- Keeps a bearing's inner ring at a set distance from the face of a cast boss, so that the swinging link around the bearing cannot rub on the boss.
- Datum: the boss's machined face. One of the robot's two bosses is ductile iron, the other aluminium A356.
- The inner ring's end, 50 mm in bore, stands 11.6 mm from that face.
- A 48 mm pin passes through the middle.
- The link turns around the part; its opening there is 100 mm across.
- An M16 screw clamps pin, inner ring, this part and boss together with about 110 kN.
- Two to a robot, 600 a year.

This is a ring in pure compression, so plain C45 bored from hollow bar is enough. It is tumbled to take the edges off and blackened.

The length is the gap itself, 11.6 mm. The bore is 48.2 mm, which slides over the pin by hand. The outside is the one free size. At 64 mm it backs the inner ring and stays 18 mm clear of the link's opening.

Inside its 0.5 mm chamfers the end face has about 1,200 mm², so the clamping force presses at roughly 90 MPa. The aluminium boss is the softer of the two. Heat-treated to T6 it yields at about 165 MPa, so it takes that without sinking, and the joint keeps its tension. As cast it yields at about 85 MPa and would sink, so that casting must be T6.

The model, in OpenSCAD:

```openscad
// Link spacer. z = 0 is the end on the bearing's inner ring; the boss's face, the datum, is at z = 11.6.

$fn = 96;

LOOSE = 0.2;
LINK_FACE = 3;
LINK_MIDDLE = -30;
LINK_EYE_HALF = 27;
LINK_BEARING = [50, 110, 44.4];
LINK_NEAR = LINK_MIDDLE - LINK_EYE_HALF;
LINK_SHOULDER = LINK_NEAR + 4 + LINK_BEARING[2];
PIN_BORE = 48;

SPACER_BORE = PIN_BORE + LOOSE;
SPACER_D = 64;
SPACER_LENGTH = LINK_FACE - LINK_SHOULDER;
SPACER_CHAMFER = 0.5;

// A tube with all four of its edges chamfered.
module spacer(bore, d, length, chamfer) {
    inner = bore / 2;
    outer = d / 2;
    rotate_extrude()
        polygon([
            [inner + chamfer, 0],
            [outer - chamfer, 0],
            [outer, chamfer],
            [outer, length - chamfer],
            [outer - chamfer, length],
            [inner + chamfer, length],
            [inner, length - chamfer],
            [inner, chamfer]
        ]);
}

spacer(SPACER_BORE, SPACER_D, SPACER_LENGTH, SPACER_CHAMFER);
```
